- Takes a lift cylinder's thrust into the lower link of an arm; two work side by side.
- Datum: the link's pivot at the head; x along the link, z up.
- Cylinder pin: 30 mm, at x = 970, z = -90. The pair's inner faces are 43 mm apart.
- Link: two 60 mm square steel cross tubes. Their facing sides are at x = 805 and 1035, from z = -42 to 18.
- The cylinder rod comes from the head side. From the pin toward the head it runs between 0.5° up and 2.5° down from the link's direction. A 76 mm bellows surrounds it up to 68 mm from the pin.
- Load: 53 kN on the pair, away from the head.
- Quantity: 120 a year.

Each lug takes 26.5 kN, 78 mm below the middle of the tubes. Spanning both tubes turns that offset into a pair of forces: 26.5 × 78 / 230 = 9 kN up and down at the welds.

The bellows sets the shape. Toward the head the plate is only 55 mm deep and ends at z = -45, about 6 mm above the top of the folds at worst. At the pin it drops to z = -128. The shallow neck is the weakest place: 9 kN × 100 mm on a 15 × 55 mm section gives about 120 MPa of bending, fine for S355.

At 15 mm thick the pin presses only 59 MPa into the hole. The outline is laser-cut, with rounded inner corners, and the hole is reamed to 30 mm for the pin.

CAD program (CadQuery, mm):

```python
"""Rod lug, drawn flat from the link's pivot: x along the link, y up (the brief's z), z through the thickness."""

import cadquery as cq

PIN_D = 30
CROSS_W = 60
CROSS_X = (775, 1065)
LUG = (970, -90)
LUG_T = 15

back, front, foot = CROSS_X[0] + CROSS_W / 2, CROSS_X[1] - CROSS_W / 2, LUG[1] - 38

part = (
    cq.Workplane("XY")
    .polyline([(back, 10), (back, -45), (905, -45), (935, foot), (front, foot), (front, 10)])
    .close()
    .extrude(LUG_T)
)
for x, y, radius in ((905, -45, 20), (935, foot, 30), (front, foot, 25)):
    part = part.edges(cq.selectors.NearestToPointSelector((x, y, LUG_T / 2))).fillet(radius)

result = part.faces(">Z").workplane(origin=(*LUG, LUG_T)).hole(PIN_D)
```
